On a hand-set slide for a welding torch, a zinc-plated steel M8 × 1.25 screw moves an aluminium saddle over 50 mm. The nut sits in the saddle's 12 mm bore, which is 28 mm long, and carries up to about 60 N along the screw when the slide stands upright. The welder turns the screw all day in dust, with little grease, and the setting must not drift. With two slides to a machine, 600 are wanted each year.

The thread would wear quickly if it were cut in the aluminium saddle, so a separate nut of phosphor bronze runs on the steel screw. It also survives poor greasing.

It is a plain cylinder, 20 mm long, with the M8 thread right through. That gives 16 turns of thread; 60 N over their flanks is about 0.25 MPa, so wear is slow. The standard pitch has a lead angle of about 3°, and the slide holds where it is left.

The outside is 11.96 mm, which leaves 0.04 mm in the bore for retaining compound. The bonded area of 710 mm² between the chamfers sees less than 0.1 MPa, so no flange or screw is needed. Chamfers of 0.5 mm at both ends help it in. One chucking turns and taps it, and the second end is then faced to length.

The part in CadQuery (millimetres):

```python
"""Slide nut."""

import cadquery as cq

NUT_D = 12

nut = (
    cq.Workplane("XY")
    .cylinder(20, NUT_D / 2 - 0.02)
    .edges("<Z or >Z")
    .chamfer(0.5)
    .faces(">Z")
    .workplane()
    .hole(8)
)

result = nut
```
